- A ball on the end of a toy-like antenna, on the head of a teaching rover. It is there to be seen from across a classroom, and may be up to 45 across.
- It sits on a stalk whose end is 7.4 across, with a peg 5 across and 8 long on the ball's axis.
- It stays on for good, and may be pushed sideways with 5 N.
- Light, because it sits at the highest point of the rover.
- Dry, up to 35 °C; ten a year.

Printed in PLA with a sparse filling, a ball 39 mm across stays light, and it can have any colour the customer picks.

A full sphere would touch the print bed at a point. This one is cut flat 1 mm below its surface, which gives a face 12.3 mm across. The ball stands on it while printing, with a brim, and afterwards the same face seats on the 7.4 mm stalk. The surface leaves the flat at only 18° to the bed and is not steeper than 45° until 4.7 mm up, so the ball needs supports under this lowest part, which are broken off before it is glued.

The socket is 5.2 mm wide and 9 mm deep for the 5 x 8 peg. That leaves 0.1 mm all round for glue and 1 mm at the bottom for the surplus, so the flat closes on the stalk. A push of 5 N acts 18.5 mm above the flat and makes 93 N mm, which the 8 mm of glued peg carries. A small chamfer at the mouth lets the peg start.

The part in CadQuery (millimetres):

```python
"""Large ball."""

import cadquery as cq

STALK_PEG = (5, 8)
TALL_STALK = dict(path=[(54, 76, 38), (58, 91, 37), (59, 106, 34), (57, 119, 29)], d=(5.6, 7.4), ball=(45, 145.5, 16), r=19.5)


def bore(body, d, depth, lead_in):
    return (
        body.cut(cq.Workplane("XY").circle(d / 2).extrude(depth))
        .faces("<Z")
        .edges(cq.selectors.RadiusNthSelector(0))
        .chamfer(lead_in)
    )


stalk = TALL_STALK
r = stalk["r"]

ball = (
    cq.Workplane("XY")
    .sphere(r)
    .translate((0, 0, r - 1))
    .intersect(cq.Workplane("XY").box(3 * r, 3 * r, 3 * r, centered=(True, True, False)))
)

result = bore(ball, STALK_PEG[0] + 0.2, STALK_PEG[1] + 1, 0.3)
```
